Four rollers centre a lift carriage between the front edges of its mast. Design the axle that holds one of them in front of the carriage's 6 mm face plate. The mast edge is 4 mm thick, and its middle lies 46 mm ahead of the plate. The roller is 24 mm wide with a 15 mm bore and its own ball bearings. It must be set against the edge by up to 1 mm either way after assembly, worked from the front, and then locked by an M12 nut behind the plate, whose hole is 12.4 mm. The roller has to come off forwards without disturbing that setting. Sideways load reaches 630 N; 200 a year, in a dusty hall without oiling.

Setting and locking from opposite sides suggests an eccentric: the M12 stud is offset 1 mm from the roller's axis, so turning the pin moves the roller. The pin is turned from C45 bar, the stud in a second, offset chucking, and then blackened.

A post 22 mm in diameter and 34 mm long puts the roller's middle at 46 mm, on the mast edge. A 6 mm cross hole through the post takes a bar for turning it. The load makes 630 N x 46 mm = 29 N m at the plate. The shoulder resists this over at least 10 mm of radius, so the nut must clamp with about 2.9 kN to stop the pin from tipping. To stop it from slipping sideways in the 12.4 mm hole, which would spoil the setting, takes more: 630 N / 0.15 = 4.2 kN, at a friction coefficient of 0.15. That is still little for M12.

The roller sits on a 14.98 mm journal, 23.7 mm long. That is 0.3 mm shorter than the roller, so a screw and washer in the M8 end thread clamp its inner part. Removing that screw frees the roller and leaves the setting alone.

The model, in CadQuery:

```python
"""Side pin. The stud is eccentric: a bar in the cross hole turns it, and sets the roller against the mast's edge."""

import cadquery as cq

AXLE_THREAD = 16
ECCENTRIC = 1
STUD_L = 26
SIDE_W = 24
SIDE_BORE = 15
SIDE_POST = 34
PIN_FIT = 0.02
SIDE_POST_D = 22
SIDE_JOURNAL = SIDE_W - 0.3
TOMMY_D = 6


def tap_drill(d):
    """Pitch and core drill of a metric coarse thread."""
    return {2.5: (0.45, 2.05), 3: (0.5, 2.5), 4: (0.7, 3.3), 5: (0.8, 4.2), 6: (1, 5), 8: (1.25, 6.8), 10: (1.5, 8.5), 12: (1.75, 10.2), 20: (2.5, 17.5)}[d]


def tapped(body, face, d, depth):
    """Blind threads, drilled three pitches deeper."""
    pitch, core = tap_drill(d)
    return body.faces(face).workplane(origin=(0, 0, 0)).cboreHole(core, d, depth, depth + 3 * pitch)


def eccentric_stud():
    return (
        cq.Workplane("XY", origin=(ECCENTRIC, 0, 0))
        .circle(6)
        .extrude(-STUD_L)
        .faces("<Z")
        .chamfer(1.2)
    )


r, end = (SIDE_BORE - PIN_FIT) / 2, SIDE_POST + SIDE_JOURNAL
journal = (
    cq.Workplane("XY", origin=(0, 0, SIDE_POST))
    .circle(r)
    .extrude(end - SIDE_POST)
    .faces(">Z")
    .chamfer(0.5)
)
tommy_hole = (
    cq.Workplane("YZ", origin=(0, 0, SIDE_POST / 2))
    .circle(TOMMY_D / 2)
    .extrude(SIDE_POST_D, both=True)
)
part = (
    cq.Workplane("XY")
    .circle(SIDE_POST_D / 2)
    .extrude(SIDE_POST)
    .union(journal)
    .union(eccentric_stud())
    .cut(tommy_hole)
)

result = tapped(part, ">Z", 8, AXLE_THREAD)
```
